- Gives a building-kit frame a mounting hole that faces sideways, beyond its edge.
- Datum: axis of one upright frame hole at x = 0, frame's top face at z = 0. The frame is 10 mm thick and its edge is at x = 5.
- The frame hole is 8.00 mm over its middle 4.6 mm and opens to about 8.16 mm toward the mouths. The part plugs in from above.
- The new hole runs along x at z = -5, with its mouth at x = 15 facing away from the frame.
- It takes an 8.09 mm peg that reaches 7 mm in and has an 8.5 mm collar, half of it in this part.
- The next frame holes, 10 mm to either side, stay free.
- A child pulls the peg out with about 30 N.
- Often wet. 60,000 a year.

The part has to turn a hole through 90 degrees and stay within one 10 mm step. I make it a block beside the frame, 10 mm square and 12 mm high, with a 2 mm tab that reaches over the frame and carries a hollow stud, 5 mm long.

Pulling the peg bends the tab: 30 N x 6 mm / 6.7 mm³ = 27 MPa, plus 1.5 MPa of tension. ABS takes that, with no great margin.

It is injection moulded. The socket is 8 mm deep, so the peg never bottoms, and its countersunk mouth seats the collar. One slide forms the socket and two three-cornered pockets between it and the top, which thin the heavy corners. The stud stands along the mould's pull, so it tapers toward its end. Three low ribs of 8.09 mm give it grip without a tight fit all round.

CAD program (CadQuery, mm):

```python
"""End converter, drawn upside down: the stud points up. Here the frame hole's axis is at x = 10, the frame's top face at z = -5, and the socket's mouth at x = -5, facing -X."""

from math import radians, tan
import cadquery as cq

GRID = 10
HALF = GRID / 2
SIDES = (-1, 1)
HOLE_D, HOLE_FLARE = 8, 0.08
RECESS_D = 8.7  # a countersink at each mouth seats half of a peg's collar
RECESS_DEPTH = (RECESS_D - HOLE_D) / 2
GRIP, GRIP_RIBS, GRIP_RIB_SPAN, STUD_CORE_D = 0.09, 3, 18, 7.92
STUD_D, STUD_L, STUD_PLAIN, STUD_BORE, STUD_DISH = HOLE_D + GRIP, 5, 3, 5.4, 0.2
LEAD_IN = 0.4
DRAFT, ROUND_DRAFT = 0.5, 1.3  # on flat walls; in the stud's bore
CORING_DEPTH = 8
SOCKET_DEPTH = 8
TAB_T, CONVERTER_POCKET = 2, ((6, 1.2), (6, 4), (3.3, 4))
TAPER = tan(radians(ROUND_DRAFT))


def turned(*points, angle=360):
    """Half a section, as (radius, z) corners, revolved about Z."""
    return cq.Workplane("XZ").polyline(points).close().revolve(angle, (0, 0, 0), (0, 1, 0))


def socket(depth):
    """The room of a blind peg hole with the collar's recess, from z = 0 up."""
    r, recess = HOLE_D / 2, RECESS_D / 2
    return turned((0, 0), (recess, 0), (r, RECESS_DEPTH), (r, depth), (0, depth))


def grip_ribs(*corners):
    """The ribs of a stud or peg, from half their section."""
    rib = turned(*corners, angle=GRIP_RIB_SPAN).rotate((0, 0, 0), (0, 0, 1), -GRIP_RIB_SPAN / 2)
    return [rib.rotate((0, 0, 0), (0, 0, 1), 90 + 360 * k / GRIP_RIBS) for k in range(GRIP_RIBS)]


def stud(length=STUD_L):
    """A hollow stud, rooted a little below z = 0; it stands along the mould's pull and tapers toward its end."""
    r, crest, ease = STUD_CORE_D / 2, STUD_D / 2, HOLE_FLARE / 2
    body = turned((0, -0.3), (r, -0.3), (r, STUD_PLAIN), (r - ease, length - LEAD_IN), (r - ease - LEAD_IN, length),
                  (STUD_BORE / 2 + length * TAPER, length), (STUD_BORE / 2, STUD_DISH), (0, 0))
    for rib in grip_ribs((r - 0.5, -0.3), (crest, -0.3), (crest, STUD_PLAIN), (crest - ease, length - 0.7), (r - 0.5, length - 0.1)):
        body = body.union(rib)
    return body


mouth = cq.Plane(origin=(-HALF, 0, 0), xDir=(0, 0, -1), normal=(1, 0, 0))

tab = (
    cq.Workplane("XY", origin=(0, 0, -HALF - TAB_T))
    .center((GRID - HALF - 0.5 + GRID + HALF) / 2, 0)
    .rect(GRID + 0.5, GRID)
    .extrude(TAB_T, taper=DRAFT)
)

part = (
    cq.Workplane("XY", origin=(0, 0, -HALF - TAB_T))
    .rect(GRID, GRID)
    .extrude(GRID + TAB_T, taper=DRAFT)
    .union(tab)
    .union(stud().translate((GRID, 0, -HALF)))
    .cut(socket(SOCKET_DEPTH).rotate((0, 0, 0), (0, 1, 0), 90).translate((-HALF, 0, 0)))
)

for side in SIDES:
    pocket = (
        cq.Workplane(mouth)
        .polyline([(down, side * across) for down, across in CONVERTER_POCKET][::side])
        .close()
        .extrude(CORING_DEPTH, taper=2 * DRAFT)
    )
    part = part.cut(pocket)

result = part
```
